In a desktop circuit board printer, this part is the heated surface on which the board lies while it is printed.

- Boards measure up to 140 x 140 mm and must lie flat; nothing may stand above the surface.
- A bonded 150 W heater mat, 136 x 133 mm, heats it from below to 150 °C. It should get there within 10 minutes.
- Four slender posts carry it, with M3 threads on a 146 x 143 mm rectangle about its centre. They can bend as it grows.
- From the centre, neighbouring parts begin 84 mm to the left and 82.5 mm to the front and rear. The housing ends 87 mm to the right.
- The work weighs up to 0.3 kg.
- 100 are needed a year.

The surface must be flat and evenly hot, so I use 6061 aluminium, 160 x 157 x 5 mm. That leaves 4 mm to the nearest neighbours, and at 150 °C each edge moves out by only 0.25 mm.

The plate weighs 0.34 kg. Heating it by 130 K takes 40 kJ, or 4.4 minutes at 150 W before losses. The rim reaches 12 mm beyond the mat, but 5 mm of aluminium carries heat there with a drop of a fraction of a degree.

The outline is laser-cut from stock 1 mm too thick, and both sides are then faced to make it flat. Four M3 holes, 7 mm in from the edges, are countersunk to 6.8 mm so that the screw heads lie below the board. The corners have a 2 mm radius. I leave the aluminium bare.

The model, in OpenSCAD:

```openscad
// Hot plate.

$fn = 96;

eps = 0.01;

CLEARANCE = 3.4;  // M3
HOT_X = [-57, 103];
HOT_Y = [98, 255];
HOT_T = 5;
HOT_INSET = 7;
CORNER_R = 2;

screw_d = 3;
mouth = round((2.24 * screw_d + 0.05) * 10) / 10;  // across the countersink

size = [HOT_X[1] - HOT_X[0], HOT_Y[1] - HOT_Y[0]];
POSTS = [for (x = [-1, 1], y = [-1, 1])
    [x * (size.x / 2 - HOT_INSET), y * (size.y / 2 - HOT_INSET)]];

// A rectangle with rounded corners, about the origin.
module span(size, radius) {
    offset(r = radius)
        offset(delta = -radius)
            square(size, center = true);
}

// Through hole for a countersunk screw, with its head at the top face.
module clearance(d, mouth, thick) {
    sink = (mouth - d) / 2;
    translate([0, 0, -eps])
        cylinder(d = d, h = thick + 2 * eps);
    translate([0, 0, thick - sink])
        cylinder(r1 = d / 2, r2 = mouth / 2 + eps, h = sink + eps);
}

difference() {
    linear_extrude(HOT_T)
        span(size, CORNER_R);
    for (p = POSTS)
        translate(p)
            clearance(CLEARANCE, mouth, HOT_T);
}
```
